The top cover of a 0.4 kg floor-wiping robot closes its tray, runs into furniture at up to 0.35 m/s and carries a trim panel and a coloured arc; 200,000 are needed a year, within 260 mm across and 60 mm high. With z up from the floor, the tray meets it at z = 14 with a lip of radius 112.25 standing to z = 16, and six 2.6 mm thread-forming screws come up at radius 104, every 60° from +x, out of 6 mm recesses whose floors lie at z = 29, and reach 8 mm further. The panel is 51 wide and 1.6 thick, with round ends centred on (0, 0) and (0, 70), and its four hooks at x = ±22.4, y = 4 and 65 need a downward-facing edge at z = 39.5, while a tab for its moulding gate, 3.6 wide and 1 thick, hangs 1.4 below its underside at (0, -25); the arc, 1.2 thick, spans radii 84 to 90.2 at the rear, with its gate underneath at (0, -88.2), and the drive below rises to z = 43.6 over x = -10 to 22, y = 19 to 66.

The cover needs looks, toughness and a low price, so it is moulded in ABS with 2 mm walls. The mould parts at the seam, and 1° of draft on the skirt lets it open without slides.

The deck is a shallow dome, 47 high at its crown. At y = 66 its underside would lie near 42.8 and hit the drive at 43.6. An oval window 45 wide therefore opens under the panel. The curb round it reaches down to z = 39.5 and gives the hooks their edge.

Four smooth strips at radius 115 meet the furniture that they face. Between them the grip ribs, at 114.6, take the bump, since midway the strips' ends reach only 104.8 towards a flat front. Six bosses, 5.5 across, enter the tray's recesses. Their pilots are 9.2 deep for 8 mm of screw, and a rib ties each boss to the skirt. The recess for the tray's lip leaves 0.3 between the strips and 0.7 behind them. The arc is sunk by 1 mm. Three shallow flutes decorate the deck.

The part in build123d (millimetres):

```python
"""Shell."""

import functools
import math
from build123d import *

WALL = 2  # shell and base
THIN = 1.5  # inner mouldings
RIB = 1.1
DRAFT = 1  # degrees
FINE_DRAFT = 0.6  # on ribs and in bores
BUMPER_R = 115
BUMPER_ARC = 41.4  # each of the four smooth strips
BUMPER_TOP = 24.5
NICK_Y, NICK_W, NICK_DEPTH = 9.8, 1, 0.5  # two small notches in the skirt, over the left strip
SEAM_Z = 14
SKIRT_R = 113.5
GRIP_R = 114.6  # edge ribs
GRIP_W = 3.4
GRIP_PITCH = 4  # degrees
GRIP_FIRST = 3  # degrees from +x
GRIP_TOP = 24
BAND_R = 101  # inner edge of the rim bands
BAND_RISE = 1.2
BAND_PROUD = 0.6  # over the skirt in the gaps
GAP_OUTER = 20.4  # between the bands at the skirt
GAP_INNER = 24.4
GAP_CORNER = 3.5
SHOULDER = 14  # radius
RING_Z = 40.6  # sunk ring at the deck's foot
RING_SLOPE = 12  # degrees
DECK_R = 94.2
DECK_Z = 47  # crown
DECK_SPHERE = 990
BLEND = 0.5
RIPPLE_END_R = 91.8
RIPPLE_DEPTH, RIPPLE_DEEPEN = 0.5, 0.12  # a flute is so deep, plus this share of its width
RIPPLE_LAND = 0.7
RIPPLE_LINES = [  # right half of the four lines that bound the three flutes, from the centre line out
    [(0, -68), (20, -63.5), (35.5, -50), (47, -30), (52.5, -5), (54.5, 20), (56, 40), (61.5, 60), (71, 78)],
    [(0, -71.5), (21, -66), (39, -52), (52, -32.5), (60.5, -10), (64.5, 10), (69, 30), (78.5, 48), (90, 60)],
    [(0, -74.5), (22, -69.5), (41.5, -56), (58, -36.5), (69, -15), (74.5, 0), (80, 15), (88.5, 25), (99, 33)],
    [(0, -78.5), (23, -73.5), (44.5, -60), (63, -40), (76, -20), (83.5, -10), (94.5, -1.5), (103, 2), (112, 4)],
]
CRESCENT_DROP = 0.6  # the field behind the last flute
INLAY_R = (84, 90.2)
INLAY_END = [(83.4, -11), (90, -4.8)]  # its slanted end follows the last flute
INLAY_SINK = 1
VESTIGE = 0.6  # room for what is left of a gate
INLAY_GATE, INLAY_GATE_D = (0, -88.2), 3.2  # a level land under the inlay, over a pocket in the shell
OVAL_SPAN = 70  # between the centres of the oval's ends; the near one is the origin
FRAME_R = 27.8
FRAME_RISE = 1.5
PANEL_R = 25.5
PANEL_T = 1.6
PANEL_PLAY = 0.3
GATE_TAB_W = 3.6
GATE_TAB_T = 1
WINDOW_R = 22.5  # under the panel
CATCH_Z = 39.5  # lower edge of the window's curb
BUTTON_TOP = 50
LAP_R, LAP_H, LAP_PLAY = 112.4, 2, 0.3  # half lap between shell and base
CASE_PILOT = 2.1
CASE_BOSS = 5.5
CASE_SCREW_R, CASE_BOSS_Z, CASE_PILOT_DEPTH = 104, 29, 9.2
CASE_ANGLES = range(0, 360, 60)


def tan(degrees):
    return math.tan(math.radians(degrees))


def polar(r, degrees):
    return r * math.cos(math.radians(degrees)), r * math.sin(math.radians(degrees))


CASE_SPOTS = [polar(CASE_SCREW_R, a) for a in CASE_ANGLES]
CENTRE = [(0, 0)]


def column(spots, d, root, tip, mode=Mode.ADD, draft=FINE_DRAFT):
    """Round bosses or cored holes along z: d across at the tip, wider by the draft at the root."""
    height = abs(tip - root)
    radii = d / 2 + height * tan(draft), d / 2
    with Locations(*[(x, y, (root + tip) / 2) for x, y in spots]):
        if draft:
            Cone(*(radii if tip > root else radii[::-1]), height, mode=mode)
        else:
            Cylinder(d / 2, height, mode=mode)


def lead_in(spots, d, mouth, way, size=0.3):
    """Chamfers the mouth of holes that run from there up (way 1) or down (-1)."""
    column(spots, d - 0.2, mouth, mouth + way * (size + 0.1), Mode.SUBTRACT, 45)


def drafted(sketch, root, tip, draft=DRAFT):
    """The sketch, of its own size at z = root, drawn up or down to z = tip and narrowing on the way."""
    start = Plane((0, 0, root), z_dir=(0, 0, math.copysign(1, tip - root)))
    solid = Solid.extrude(sketch.face().moved(Location((0, 0, root))), (0, 0, tip - root))
    return solid.draft([f for f in solid.faces() if abs(f.normal_at().Z) < 0.5], start, draft) if draft else solid


def slab(at, size, root, tip, r=0, turn=0, draft=FINE_DRAFT):
    """A drafted wall, block or pocket with corners of radius r, of the given size at its tip."""
    grow = abs(tip - root) * tan(draft)
    with BuildSketch() as plan:
        with Locations(at):
            if r:
                RectangleRounded(size[0] + 2 * grow, size[1] + 2 * grow, r + grow, rotation=turn)
            else:
                Rectangle(size[0] + 2 * grow, size[1] + 2 * grow, rotation=turn)
    return drafted(plan.sketch, root, tip, draft)


def web(a, b, root, tip, thickness=RIB):
    """A drafted rib from a to b."""
    middle = (a[0] + b[0]) / 2, (a[1] + b[1]) / 2
    return slab(middle, (math.dist(a, b), thickness), root, tip, turn=math.degrees(math.atan2(b[1] - a[1], b[0] - a[0])))


def turned(points, rounds=()):
    """A body of revolution about z from (r, z) corners; rounds lists (corner number, radius)."""
    with BuildPart() as body:
        with BuildSketch(Plane.XZ) as section:
            with BuildLine():
                Polyline(*points, close=True)
            make_face()
            for k, radius in rounds:
                fillet(section.vertices().sort_by_distance((*points[k], 0))[0], radius)
        revolve(axis=Axis.Z)
    return body.part


def oval(r):
    with BuildSketch() as plan:
        with Locations((0, OVAL_SPAN / 2)):
            SlotCenterToCenter(OVAL_SPAN, 2 * r, rotation=90)
    return plan.sketch


def deck_z(r):
    return DECK_Z - DECK_SPHERE + math.sqrt(DECK_SPHERE ** 2 - r ** 2)


def dome(lift, r=BAND_R, bottom=RING_Z - SHOULDER):
    """What lies under the deck's sphere, lifted by so much."""
    with BuildPart() as body:
        with BuildSketch(Plane.XZ):
            with BuildLine():
                ThreePointArc(*[(x, deck_z(x) + lift) for x in (0, r / 2, r)])
                Polyline((r, deck_z(r) + lift), (r, bottom), (0, bottom), (0, DECK_Z + lift))
            make_face()
        revolve(axis=Axis.Z)
    return body.part


def ripple_rows(k):
    """Points of the k-th ripple line from its left end to its right, with one more between each two."""
    half = RIPPLE_LINES[k]
    points = [(-x, y, 0) for x, y in half[:0:-1]] + [(x, y, 0) for x, y in half]
    line = Edge.make_spline(points, parameters=list(range(len(points)))).geom_adaptor()
    return [Vector(line.Value(i / 2)) for i in range(2 * len(points) - 1)]


@functools.cache
def flute(k):
    """The scoop of the k-th ripple: a shallow bow lofted between its two lines."""
    sections = []
    for a, b in zip(ripple_rows(k), ripple_rows(k + 1)):
        land = (b - a).normalized() * RIPPLE_LAND / 2
        a, b = (Vector(p.X, p.Y, deck_z(p.length)) for p in (a + land * bool(k), b - land * 1.2))
        middle, half, depth = (a + b) / 2, (b - a) / 2, Vector(0, 0, RIPPLE_DEPTH + RIPPLE_DEEPEN * (b - a).length)
        over = 1.25  # the bow runs on above the deck
        left, right = (middle + half * s * over + depth * (over ** 2 - 1) for s in (-1, 1))
        sections.append(Wire([Edge.make_bezier(left, middle - depth * (over ** 2 + 1), right), Edge.make_line(right, left)]))
    return Solid.make_loft(sections)


def crescent(lift):
    """The room above the sunk field behind the last flute."""
    edge = ripple_rows(3)[2:-2]
    with BuildPart() as field:
        with BuildSketch(Plane.XY.offset(RING_Z + lift + 0.3)):
            with BuildLine():
                Spline(*edge)
                Polyline(edge[-1], (edge[-1].X, -BUMPER_R), (edge[0].X, -BUMPER_R), edge[0])
            make_face()
        extrude(amount=10)
        add(dome(lift - CRESCENT_DROP), mode=Mode.SUBTRACT)
    return field.part


def inlay_body(grow, low, high):
    """The arc, wider by grow all round, between two heights over the crescent."""
    (x0, y0), (x1, y1) = INLAY_END
    dx, dy = x1 - x0, y1 - y0
    shift = grow * math.hypot(dx, dy) / dx
    inner, outer = INLAY_R[0] - grow, INLAY_R[1] + grow
    section = [(r, deck_z(r) - CRESCENT_DROP + h) for r, h in ((inner, low), (outer, low), (outer, high), (inner, high))]
    with BuildPart() as arc:
        add(turned(section).rotate(Axis.Z, 90))
        with BuildSketch():
            right = [(x1 + dx, -BUMPER_R), (x1 + dx, y1 + dy + shift), (x0 - dx, y0 - dy + shift)]
            Polygon(*right, *[(-x, y) for x, y in right[::-1]], align=None)
        extrude(amount=BUTTON_TOP, mode=Mode.INTERSECT)
    return arc.part


def shoulder(inset, rise, skirt_r, radius, bottom):
    """Skirt, shoulder and ring as one body of revolution."""
    ring = lambda r: RING_Z + rise - inset - (r - DECK_R) * tan(RING_SLOPE)
    skirt = lambda z: skirt_r - inset - (z - SEAM_Z) * tan(DRAFT)
    corner = skirt(ring(skirt_r))
    flat = DECK_R - 3
    return turned([(0, bottom), (skirt(bottom), bottom), (corner, ring(corner)), (flat, ring(flat)), (0, ring(flat))], [(2, radius - inset)])


def rim_band(inset, bottom):
    """The raised band on the +x side."""
    near, far = BAND_R + inset, BUMPER_R + 3
    edge = lambda y: inset + (GAP_INNER + (GAP_OUTER - GAP_INNER) * (y - BAND_R) / (SKIRT_R - BAND_R)) / 2
    with BuildPart() as band:
        with BuildSketch(Plane.XY.offset(bottom - 1)) as plan:
            side = [(edge(far), far), (edge(DECK_R), DECK_R)]
            Polygon((far, -far), (far, far), *side, *[(x, -y) for x, y in side[::-1]], align=None)
            Circle(near, mode=Mode.SUBTRACT)
            fillet([v for v in plan.vertices() if abs(math.hypot(v.X, v.Y) - near) < 0.01], GAP_CORNER - inset)
        extrude(amount=BUTTON_TOP)
        add(shoulder(inset, BAND_RISE, SKIRT_R, SHOULDER - 1, bottom).rotate(Axis.Z, 90), mode=Mode.INTERSECT)
        if not inset:
            fillet([e for e in band.edges() if e.bounding_box().min.Z > BUMPER_TOP or e.bounding_box().max.Z > bottom + 1 and math.hypot(e.center().X, e.center().Y) > GRIP_R - 2], BLEND)
    return band.part


def bumper_strip(inset, bottom):
    """The smooth strip on the +x side."""
    half = BUMPER_ARC / 2 - math.degrees(inset / BUMPER_R)
    inner, outer = SKIRT_R - 5, BUMPER_R - inset
    with BuildSketch() as plan:
        with BuildLine():
            ThreePointArc(polar(outer, -half), (outer, 0), polar(outer, half))
            Polyline(polar(outer, half), polar(inner - 8, half), polar(inner - 8, -half), polar(outer, -half))
        make_face()
    with BuildPart() as strip:
        add(drafted(plan.sketch, bottom, BUMPER_TOP - inset))
        if not inset:
            fillet(strip.edges().group_by(Axis.Z)[-1].filter_by(GeomType.CIRCLE), 1.1)
    return strip.part


@functools.cache
def shell_form(inset):
    """The shell's outside as a solid; with inset, the room under it."""
    bottom = SEAM_Z - bool(inset)
    with BuildPart() as deck:
        add(dome(-inset, DECK_R - inset).rotate(Axis.Z, 90))
        if not inset:
            fillet(deck.edges().filter_by(GeomType.CIRCLE).filter_by(Plane.XY).sort_by(Axis.Z)[-1], BLEND)
        add(crescent(-inset), mode=Mode.SUBTRACT)
    with BuildPart() as plinth:
        add(drafted(oval(FRAME_R + 0.1 - inset), RING_Z - 3, BUTTON_TOP))
        add(dome(-inset - 0.2 if inset else FRAME_RISE), mode=Mode.INTERSECT)
        if not inset:
            fillet(plinth.faces().sort_by(Axis.Z)[-1].outer_wire().edges(), BLEND)
    with BuildPart() as form:
        add(shoulder(inset, 0, SKIRT_R - BAND_PROUD, SHOULDER, bottom))
        add(deck.part)
        add(plinth.part)
        with PolarLocations(0, 2):
            add(rim_band(inset, bottom))
        with PolarLocations(0, 4):
            add(bumper_strip(inset, bottom))
        for k in range(3):
            with BuildPart(mode=Mode.SUBTRACT):
                add(flute(k).moved(Location((0, 0, -inset))))
                column(CENTRE, 2 * (RIPPLE_END_R + inset), BUTTON_TOP + 2, RING_Z - 2 * WALL, Mode.INTERSECT, DRAFT)
        add(inlay_body(1.4 if inset else 0.1, -INLAY_SINK - inset, 1 - inset), mode=Mode.SUBTRACT)
        if not inset:
            with BuildPart(mode=Mode.PRIVATE) as grip:
                add(slab((GRIP_R - 1.7, 0), (3, GRIP_W - 0.3), SEAM_Z, GRIP_TOP, 0.7, draft=DRAFT))
                fillet(grip.edges().group_by(Axis.Z)[-1], 0.6)
            add([grip.part.rotate(Axis.Z, a) for a in range(GRIP_FIRST, 360, GRIP_PITCH) if BUMPER_ARC / 2 < a % 90 < 90 - BUMPER_ARC / 2])
            nick_x = NICK_DEPTH - math.sqrt(SKIRT_R ** 2 - NICK_Y ** 2) + (BUMPER_TOP - SEAM_Z) * tan(DRAFT)
            add([slab((nick_x - 1, y), (2, NICK_W), RING_Z, BUMPER_TOP + 0.1, 0.3, draft=DRAFT) for y in (-NICK_Y, NICK_Y)], mode=Mode.SUBTRACT)
    return form.part


INLAY_FOOT = deck_z(INLAY_R[1]) - CRESCENT_DROP - INLAY_SINK
LEDGE_Z = deck_z(PANEL_R) + FRAME_RISE - PANEL_T  # under the panel's near end


def gate_slot():
    """The slot for the panel's gate tab; it runs on under the frame, where it leaves room for the gate's vestige."""
    inner, outer = PANEL_R - GATE_TAB_T - PANEL_PLAY, PANEL_R + PANEL_PLAY + VESTIGE
    return slab((0, -(inner + outer) / 2), (GATE_TAB_W + 1, outer - inner), LEDGE_Z - WALL - 0.5, LEDGE_Z + 0.1, 0.4, draft=3)


with BuildPart() as room:
    add(shell_form(WALL))
    column(CENTRE, 2 * LAP_R + LAP_PLAY, SEAM_Z - 1, SEAM_Z + LAP_H + 0.2, draft=0)
    column(CASE_SPOTS, CASE_BOSS, BUTTON_TOP, CASE_BOSS_Z, Mode.SUBTRACT)  # screw bosses
    add([web(polar(CASE_SCREW_R, a), polar(BUMPER_R, a), BUTTON_TOP, CASE_BOSS_Z + 2, RIB - 0.2) for a in CASE_ANGLES], mode=Mode.SUBTRACT)
    add(drafted(oval(WINDOW_R + THIN), BUTTON_TOP, CATCH_Z), mode=Mode.SUBTRACT)  # curb that the panel's hooks catch under
with BuildPart() as pocket:
    add(drafted(oval(PANEL_R + PANEL_PLAY + 0.1), BUTTON_TOP, RING_Z))
    add(dome(FRAME_RISE - PANEL_T), mode=Mode.SUBTRACT)
with BuildPart() as shell:
    add(shell_form(0))
    add(room.part, mode=Mode.SUBTRACT)
    add(pocket.part, mode=Mode.SUBTRACT)
    add(drafted(oval(WINDOW_R + 0.1), BUTTON_TOP, CATCH_Z - 0.1, FINE_DRAFT), mode=Mode.SUBTRACT)
    add(gate_slot(), mode=Mode.SUBTRACT)
    column([INLAY_GATE], INLAY_GATE_D + 0.6, INLAY_FOOT + INLAY_SINK, INLAY_FOOT - VESTIGE, Mode.SUBTRACT, DRAFT)
    column(CASE_SPOTS, CASE_PILOT - 0.1, CASE_BOSS_Z, CASE_BOSS_Z + CASE_PILOT_DEPTH, Mode.SUBTRACT)
    lead_in(CASE_SPOTS, CASE_PILOT + 0.1, CASE_BOSS_Z, 1)

result = shell.part
```
